On top of the port leg of a tidal turbine model, two lever plates rise near the hinge. Design the fairing that closes the step outboard of them, one a year.

From the hinge, y runs outboard along the leg and z up from its mid-plane. The plates' outboard edge runs from y 44, z 15 to y 66, z 128. A moving link passes above; its lower edge runs from y 56, z 115 to y 168, z 173. Stay 3 mm clear of both. The customer's lines end the fairing at y 262.

It sits on the leg's painted skin, a half ellipse in section. Fore and aft of the plates' centre, the skin reaches 78 and 392 mm at y 52 and 145, and 78 and 237 mm at y 435. Half thicknesses are 32, 42 and 34 mm; the chord is 0.98 of the full ellipse. The skin runs straight from each section to the next, with a slight ridge at y 145.

Loads are a few newtons of water and a careless hand.

A single piece with a doubly curved underside suits sintered nylon: no tool, and the seat is cut straight from the leg's own surface, lifted 0.1 mm for glue. It is sealed and painted.

The body is 44 mm wide. It starts at y 53, which leaves over 3 mm to the plates, peaks at z 119, about 5 mm under the link at the closest point, and slopes down to a blunt end 41 mm above the mid-plane at y 262. The long upper edges are rounded by 8 mm.

So light a load needs little material, so it is hollow from below, with 4 mm sides. Such thin edges would make a poor glue joint, so a plinth 64 mm wide widens the foot on both sides. Beside the 36 mm hollow it leaves 14 mm of bonding face on each side. The open underside also lets the loose powder out.

CAD program (CadQuery, mm):

```python
"""Port fin. y and z run as in the brief; x runs forward, and the plates' centre lies at LINK_X.

HINGE, FIN_TOP and FIN_TOP_Y are measured from the hull's axis; the leg droops by 8 degrees, and the fin's top is turned back by that into the leg's own axes.
"""

import math
import cadquery as cq

LINK_X = -270  # the plates' centre, from the hull's middle
HINGE_Y, HINGE_Z = 118, 32
DROOP = 8
HINGE = cq.Vector(HINGE_Y, HINGE_Z)
LEG_ROWS = ((52, -662, -192, 32), (145, -662, -192, 42), (435, -507, -192, 34), (789, -326, -80, 24))  # span, aft edge, front edge, half thickness
LEG_FULLNESS = 0.98  # the chord's share of the whole ellipse, which leaves a blunt edge
LEG_ROOT = LEG_ROWS[0][0]
FIN_W, FIN_TOP, FIN_TOP_Y, FIN_NOSE, FIN_WALL = 44, 138, (204, 218), 262, 4
PLINTH_W, PLINTH_TOP, PLINTH_NOSE = 64, 44, 240
FIN_TOE, PLINTH_TOE = 41, 37  # blunt ends
GLUE_LINE = 0.1


def leg_skin():
    """The upper half of the leg: blunt-edged ellipses, since the tide runs both ways."""
    start = math.acos(LEG_FULLNESS)
    skin = cq.Workplane("XZ")
    for span, aft, front, height in LEG_ROWS:
        skin = (
            skin.copyWorkplane(cq.Workplane("XZ", origin=(0, span, 0)))
            .moveTo(front, 0)
            .lineTo(front, height * math.sin(start))
            .ellipseArc((front - aft) / 2 / LEG_FULLNESS, height, math.degrees(start), 180 - math.degrees(start))
            .lineTo(aft, 0)
            .close()
        )
    return skin.loft(ruled=True)


def make_port_fin():
    leg_axes = cq.Plane.XY().rotated((0, 0, DROOP))
    heel, crest = (leg_axes.toWorldCoords(cq.Vector(y, FIN_TOP) - HINGE) for y in FIN_TOP_Y)
    side = cq.Workplane("YZ", origin=(LINK_X, 0, 0))
    fin = (
        side.polyline([(LEG_ROOT + 1, 1), (FIN_NOSE, 1), (FIN_NOSE, FIN_TOE), (crest.x, crest.y), (heel.x, heel.y), (LEG_ROOT + 1, PLINTH_TOP)])
        .close()
        .extrude(FIN_W / 2, both=True)
        .edges()
        .filter(lambda e: e.Length() > FIN_NOSE / 2 and e.Center().z > PLINTH_TOP)
        .fillet(8)
    )
    plinth = (
        cq.Workplane("YZ", origin=(LINK_X, 0, 0))
        .polyline([(LEG_ROOT + 1, 1), (PLINTH_NOSE, 1), (PLINTH_NOSE, PLINTH_TOE), (LEG_ROOT + 1, PLINTH_TOP)])
        .close()
        .extrude(PLINTH_W / 2, both=True)
    )
    # hollow from below
    hollow = (
        cq.Workplane("YZ", origin=(LINK_X, 0, 0))
        .polyline([(LEG_ROOT + 8, 0), (PLINTH_NOSE - 30, 0), (PLINTH_NOSE - 30, PLINTH_TOP), (heel.x + 8, heel.y - 10), (LEG_ROOT + 8, PLINTH_TOP)])
        .close()
        .extrude(FIN_W / 2 - FIN_WALL, both=True)
    )
    return fin.union(plinth).cut(hollow).cut(leg_skin().translate((0, 0, GLUE_LINE)))


result = make_port_fin()
```
